The part carries the battery of an indoor delivery robot, and is what the pack slides on when a technician draws it out backward.

Datum: top of the steel base plate, at the middle of the pack.
- Pack: 110 wide, 320 long, 7 kg, with a flat underside. Allow 210 N for jolts.
- On its way out the pack must pass over a rubber bumper whose top edge is 18.6 mm above the plate.
- The plate has four M4 threads, 51 mm to each side and 120 mm before and behind the datum.
- Brackets at both ends of the pack hold it lengthwise; their faces are 320 mm apart.
- Openings in the plate begin 67 mm from the centreline.
- Nothing may catch the pack as it slides.

200 a year; the robot's mass matters.

Lifting a flat-bottomed pack by about 20 mm takes a long, low support with a smooth top. A solid block would be heavy, so I fold 2 mm aluminium sheet to a hat. Laser and press brake need no tool of their own for 200 pieces.

The top is 20 above the plate, so the pack clears the bumper by 1.4. It is 80 wide, less than the pack's 110. The feet spread to 116 overall, and their screws sit at 51 from the centreline, beneath the pack's overhang. The heads end well below the top, so nothing stands in the pack's way. The feet also stay 9 clear of the openings in the plate.

At 316 long, the tray supports nearly the whole pack and leaves 2 at each end bracket. Two upright legs run the full length and carry the 210 N straight into the plate. Inner bend radii equal the sheet's thickness.

The model, in FreeCAD:

```python
"""Battery tray."""

import FreeCAD as App
import Part
from FreeCAD import Vector

SIDES = (-1, 1)  # left, right
CLEAR = {3: 3.4, 4: 4.5, 5: 5.5, 6: 6.6}  # ISO 273 clearance holes


def grid(dx, dy, x=0, y=0):
    """The corners of a rectangle about x, y."""
    return [(x + i * dx / 2, y + j * dy / 2) for i in SIDES for j in SIDES]


TRAY_W, TRAY_TOP_W, TRAY_L, TRAY_H = 116, 80, 316, 20  # the pack slides out on it, over the bumper
TRAY_HOLES = grid(102, 240)
BRACKET = 2  # thickness of the sheet


def holes(shape, d, points, z0=-1100, z1=1100):
    return shape.cut([Part.makeCylinder(d / 2, z1 - z0, Vector(x, y, z0)) for x, y in points])


def bend(shape, corners, radius):
    """Round the edges along y that pass through the corners x, z, left and right."""
    edges = [
        e for e in shape.Edges
        if e.BoundBox.YLength > TRAY_L / 2
        and any(
            abs(abs(e.CenterOfMass.x) - x) < 0.01 and abs(e.CenterOfMass.z - z) < 0.01
            for x, z in corners
        )
    ]
    return shape.makeFillet(radius, edges)


def both_halves(points):
    """The right half of an outline, and back along the left."""
    return [*points, *[(-x, y) for x, y in reversed(points) if x]]


t, leg = BRACKET, (TRAY_TOP_W - BRACKET) / 2
inside, outside = leg - t / 2, leg + t / 2  # faces of the upright legs

under = both_halves([(TRAY_W / 2, 0), (inside, 0), (inside, TRAY_H - t)])
over = both_halves([(TRAY_W / 2, t), (outside, t), (outside, TRAY_H)])
outline = [Vector(x, -TRAY_L / 2, z) for x, z in under + over[::-1]]
section = Part.Face(Part.makePolygon(outline + outline[:1]))
part = section.extrude(Vector(0, TRAY_L, 0))

# bent at an inner radius of one thickness
part = bend(part, [(outside, t), (inside, TRAY_H - t)], t)
part = bend(part, [(inside, 0), (outside, TRAY_H)], 2 * t)

part = holes(part, CLEAR[4], TRAY_HOLES)

result = part
Part.show(result)
```
